This gear makes the last two reductions of a small greased gearbox, 1.5 and then 2.75, while it turns on a 2 mm steel pin at about 550 rpm. Heights count from the housing's seam: below it on the pin another gear's collar ends at 3.4 mm, and the cover's floor is at 8.1 mm. On a parallel axis 11.25 mm away are an acetal pinion with 18 teeth of module 0.5, up to 5.5 mm, and an acetal output gear with 33 teeth, its profile shifted inward by 0.3 module, 17.3 mm across, between 5.65 and 7.95 mm. A jammed wheel loads it with 36 mN m; the yearly need is 6,000.

At module 0.5 and 11.25 mm between axes, the ratios ask for 27 teeth toward the 18-tooth pinion and 12 toward the output gear. I mould both in one piece, so no joint has to carry the torque.

PA6 is the choice because both partners are acetal. The bore is 2.15 mm and runs on the greased pin.

The 27-tooth wheel lies between 3.55 and 5.1 mm. The output gear reaches over it, and this height leaves 0.55 mm between them. The 12-tooth pinion continues to 7.95 mm, so it covers the output gear's whole width; both ends of the piece have 0.15 mm of play.

The pinion is the most heavily loaded part of it. In a jam it carries 36 / 3 = 12 N over 2.3 mm, about 30 MPa. Its profile is shifted outward by 0.3 module to thicken the roots, and 1.4 mm of wall remains under them.

The part in CadQuery (millimetres):

```python
"""Third gear."""

import math
import cadquery as cq

PIN_PLAY = 0.15  # a moulded gear on a steel pin, on the diameter
BOX_T = 18.8
BOX_WALL = 1.3
BOX_FLOOR = BOX_T / 2 - BOX_WALL
PIN_D = 2
MODULE, PRESSURE_ANGLE, BACKLASH = 0.5, 20, 0.1
ROOT_R = 0.12
# teeth, shift, addendum, dedendum, in modules; long spur teeth stay in mesh when the bores' play is taken up
THIRD = (27, 0, 1.1, 1.3)
THIRD_PINION = (12, 0.3, 1, 1.3)
GEAR_GAP = 0.15  # end play between gears
CROWN_Z = (-4.5, -3, -1.8, 1.8, 3.4)  # underside, tooth roots, foot and top of its pinion, top of its collar
THIRD_Z = (CROWN_Z[-1] + GEAR_GAP, 5.1, BOX_FLOOR - GEAR_GAP)
LEAD_IN = 0.3


def polar(radius, angle):
    return radius * math.cos(math.radians(angle)), radius * math.sin(math.radians(angle))


def half_tooth(gear, radius):
    """Half the angle that an involute tooth covers at that radius, in degrees."""
    teeth, shift = gear[:2]
    alpha = math.radians(PRESSURE_ANGLE)
    thickness = MODULE * (math.pi / 2 + 2 * shift * math.tan(alpha)) - BACKLASH / 2
    beta = math.acos(min(MODULE * teeth / 2 * math.cos(alpha) / radius, 1))
    return math.degrees(thickness / (MODULE * teeth) + math.tan(alpha) - alpha - math.tan(beta) + beta)


def toothed(gear, z0, z1):
    """A spur gear with one tooth on +x."""
    teeth, shift, addendum, dedendum = gear
    pitch = MODULE * teeth / 2
    root, tip = pitch - MODULE * (dedendum - shift), pitch + MODULE * (addendum + shift)
    start = max(pitch * math.cos(math.radians(PRESSURE_ANGLE)), root)
    middle = (2 * start + tip) / 3
    foot, waist, crest = (half_tooth(gear, r) for r in (start, middle, tip))
    step = 360 / teeth

    outline = cq.Workplane("XY", origin=(0, 0, z0)).moveTo(*polar(root, -foot))
    for i in range(teeth):
        turn = i * step
        outline = (
            outline.lineTo(*polar(start, turn - foot))
            .threePointArc(polar(middle, turn - waist), polar(tip, turn - crest))
            .lineTo(*polar(tip, turn + crest))
            .threePointArc(polar(middle, turn + waist), polar(start, turn + foot))
            .lineTo(*polar(root, turn + foot))
            .threePointArc(polar(root, turn + step / 2), polar(root, turn + step - foot))
        )
    return (
        outline.close()
        .extrude(z1 - z0)
        .edges("|Z")
        .filter(lambda edge: math.hypot(edge.Center().x, edge.Center().y) < root + 0.01)
        .fillet(ROOT_R)
    )


result = (
    toothed(THIRD, *THIRD_Z[:2])
    .union(toothed(THIRD_PINION, *THIRD_Z[1:]))
    .faces(">Z")
    .workplane(origin=(0, 0, 0))
    .hole(PIN_D + PIN_PLAY)
    .faces("<Z")
    .edges(cq.selectors.NearestToPointSelector((0, 0, THIRD_Z[0])))
    .chamfer(LEAD_IN)
)
```
